The sheet skirt round a robot carriage has a round port through which a fitter greases the guide blocks. The port has to be shut in normal running, against spatter and grinding dust.

Requirements, measured from the port's centre on the skirt's outer face:
- The port is 40 mm wide.
- Four M6 threads lie behind the skirt at x = ±37, z = ±31, each 5 mm long, behind 1.9 mm sheet.
- The skirt is flat for 68 mm below the centre and 100 mm above it.
- It must open with one hand tool, from outside.
- No load but a knock; hands touch its edges.
- 120 a year are needed.

A flat plate over the port is enough, since nothing presses on it. I cut it by laser from 1.9 mm mild steel, tumble it so that its edges are safe to touch, and powder-coat it.

It measures 94 × 82 mm, which puts 10 mm of metal outside each screw's centre. It overlaps the port by 21 mm above and below and 27 mm at the sides, so dust has a long way in between two flat sheets without a seal. The lower edge ends 41 mm below the centre, well on the skirt's flat.

The four holes are 7 mm for M6 screws, which takes up the scatter of the threads behind. Corners are rounded to 6 mm.

CAD program (build123d, mm):

```python
"""Skirt hatch. Shuts the greasing port from outside, on the skirt's weld nuts. Drawn lying flat: the origin is the port's centre, z = 0 lies on the skirt's outer face, and y is up, the brief's z."""

import math
from types import SimpleNamespace as Sizes
from build123d import *

SHEET = 1.9
CLEAR = {2.5: 2.9, 3: 3.4, 4: 4.5, 5: 5.5, 6: 6.6, 8: 9, 10: 11, 12: 13.5, 16: 18}
SKIRT = Sizes(seam=-1472, depth=182, gap=2, flange=24, hem=16, inset=11, margin=70, hatch=(15, 108), hatch_holes=(74, 62), port=40)
DOWN = (Align.CENTER, Align.CENTER, Align.MAX)
CUT = Mode.SUBTRACT


def spots(place, points):
    return [place * Pos(*p) for p in points]


def corners(place, size):
    return spots(place, [(i * size[0] / 2, j * size[1] / 2) for i in (-1, 1) for j in (-1, 1)])


def outline(points):
    """A face through corners (x, y), or (x, y, radius) where they are rounded."""
    if sum(a[0] * b[1] - a[1] * b[0] for a, b in zip(points, [*points[1:], points[0]])) < 0:
        points = points[::-1]
    turns = []
    for k, point in enumerate(points):
        here, before, after = (Vector(*p[:2]) for p in (point, points[k - 1], points[(k + 1) % len(points)]))
        a, b = (before - here).normalized(), (after - here).normalized()
        radius, half = point[2] if len(point) > 2 else 0, math.radians(a.get_angle(b)) / 2
        run = radius / math.tan(half)
        turns.append((here + a * run, here + (a + b).normalized() * (radius / math.sin(half) - radius), here + b * run) if radius else (here, None, here))
    edges = []
    for (start, middle, end), following in zip(turns, [*turns[1:], turns[0]]):
        edges += [Edge.make_three_point_arc(start, middle, end)] if middle is not None else []
        edges += [Edge.make_line(end, following[0])] if (following[0] - end).length > 1e-6 else []
    return Face(Wire(edges))


def oblong(size, radius=0):
    return [(i * size[0] / 2, j * size[1] / 2, radius) for i, j in ((-1, -1), (1, -1), (1, 1), (-1, 1))]


def pad(place, points, depth, mode=Mode.ADD, both=False, taper=0):
    """Extrudes an outline from a work plane."""
    extrude(place * outline(points), amount=depth, both=both, taper=taper, mode=mode)


def drill(places, d, depth):
    with Locations(*places):
        Cylinder(d / 2, depth, align=DOWN, mode=CUT)


def flat_plate(points, t, *holes):
    """A cut plate on z = 0; each set of holes is (places on its top, diameter)."""
    with BuildPart() as plate:
        pad(Location(), points, t)
        for places, d in holes:
            drill(places, d, t)
    return plate.part


result = flat_plate(oblong((SKIRT.hatch_holes[0] + 20, SKIRT.hatch_holes[1] + 20), 6), SHEET, (corners(Pos(0, 0, SHEET), SKIRT.hatch_holes), CLEAR[6] + 0.4))
```
